In a toy robot, a motor's axle meets the wheel axle at a right angle. I need the gear on the wheel axle. All sizes start at the crossing of the two axes.

The pinion is ABS, with 12 straight teeth of module 1 at the large end, 7 to 10 mm from the crossing. The wheel axle should turn at three fifths of its speed, about 200 rpm, and sees 0.07 N m when the wheels are held.

The wheel axle is a cross axle, 4.75 across with 1.8 ribs. It is pushed through the gear by hand and must drive it without slip. A brick stands across the axle at 8.1 mm and can serve as a thrust face. The battery cover lies 10.2 mm from the wheel axle's centre and limits your radius. It runs dry. We make 20,000 a year.

Three fifths of the pinion's speed means 20 teeth. At module 1 their tips would stand 10.5 mm from the axle and strike the battery cover at 10.2. I keep the module and trim the gear to 20 mm across, which costs only the outer corners of the teeth.

Acetal runs dry against the ABS pinion. At stall the teeth carry 0.07 N m / 8.5 mm = 8 N. Over 3.5 mm of shared face that is about 9 MPa at the root, low for acetal.

The gear lies from 4 to 7.9 mm along the axle. The teeth push it outward, and its back then runs on the brick after 0.2 mm. The cross hole is 0.04 mm under the axle's size, so the gear stays where it is put, and the ribs carry the torque. A groove 1.5 mm deep in the back evens out the wall between hub and teeth. The piece is injection moulded, with a pin gate at the bottom of this groove, where nothing rubs.

CAD program (build123d, mm):

```python
"""Bevel gear."""

import math
from build123d import *

PITCH = 8
GRIP = 0.02  # interference a side on studs, axles and pins; the system holds their diameters within 0.02
AXLE_D = 4.75
AXLE_RIB = 1.8
BUSH_D = 7.3
PINION_TEETH, BEVEL_TEETH = 12, 20
BEVEL_FACE, BEVEL_D = (4, 7.9), 20
ADD, CUT, KEEP = Mode.ADD, Mode.SUBTRACT, Mode.INTERSECT
BASE = (Align.CENTER, Align.CENTER, Align.MIN)
AXIS = [(0, 0)]


def sin(angle):
    return math.sin(math.radians(angle))


def cos(angle):
    return math.cos(math.radians(angle))


def tan(angle):
    return math.tan(math.radians(angle))


def polar(r, angle):
    return r * cos(angle), r * sin(angle)


def outline(*points):
    """A closed outline. A point of four numbers is an arc: through the first pair, to the second."""
    with BuildSketch() as sketch:
        with BuildLine():
            here = points[0]
            for p in [*points[1:], points[0]]:
                if len(p) == 4:
                    ThreePointArc(here, p[:2], p[2:])
                elif math.dist(here, p) > 1e-6:
                    Line(here, p)
                here = p[-2:]
        make_face()
    return sketch.sketch


def prism(sketch, z0, z1, draft=0, mode=ADD):
    """The sketch from z0 to z1, narrowing by the draft."""
    return extrude(Pos(0, 0, z0) * sketch, abs(z1 - z0), dir=(0, 0, z1 - z0), taper=draft, mode=mode)


def turned(*points, axis=Axis.Z, mode=ADD):
    return revolve(Plane.XZ * outline(*points), axis, mode=mode)


def posts(d, z0, z1, places=AXIS, draft=0, mode=ADD):
    """Round posts or holes, d across at z0 and narrowing by the draft toward z1."""
    h = abs(z1 - z0)
    ends = [d / 2, d / 2 - h * tan(draft)][:: 1 if z1 > z0 else -1]
    with Locations(*[(x, y, min(z0, z1)) for x, y in places]):
        Cone(*ends, h, align=BASE, mode=mode) if draft else Cylinder(d / 2, h, align=BASE, mode=mode)


def cross(d=AXLE_D - 2 * GRIP, rib=AXLE_RIB + 0.04):
    """Section of the system's cross axle; as it stands, the hole that grips one."""
    with BuildSketch() as sketch:
        Rectangle(2 * d, rib)
        Rectangle(rib, 2 * d)
        Circle(d / 2, mode=KEEP)
    return sketch.sketch


def teeth(count, flank):
    """A wheel's outline from one flank: four points (radius, half the tooth's angle) from root to tip."""
    points = []
    for k in range(count):
        up = [polar(r, 360 * k / count - a) for r, a in flank]
        down = [polar(r, 360 * k / count + a) for r, a in reversed(flank)]
        points += [up[0], up[1], (*up[2], *up[3]), down[0], (*down[1], *down[2]), down[3]]
    return outline(*points)


def bevel(count, mate, distance):
    """Section of straight bevel teeth, at a distance from the crossing of the axles."""
    cone = math.atan(count / mate)
    base, step = math.asin(math.sin(cone) * cos(20)), 2 / math.hypot(count, mate)
    tip, root = cone + 0.9 * step, cone - 1.2 * step

    def roll(angle):
        angle = max(angle, base)
        return math.acos(math.cos(angle) / math.cos(base)) / math.sin(base) - math.acos(math.tan(base) / math.tan(angle))

    start = max(base, root + 0.1 * step)
    return teeth(count, [(distance * math.tan(a), 80 / count + math.degrees(roll(cone) - roll(a))) for a in (root, start, (start + tip) / 2, tip)])


with BuildPart() as gear:
    loft([Pos(0, 0, z) * bevel(BEVEL_TEETH, PINION_TEETH, z) for z in BEVEL_FACE], ruled=True)
    posts(BEVEL_D, 0, PITCH, mode=KEEP)
    turned((BUSH_D / 2, PITCH), (BUSH_D / 2 + 0.2, 6.4), (5.6, 6.4), (7.4, PITCH), mode=CUT)
    prism(cross(), 0, PITCH, mode=CUT)

result = gear.part
```
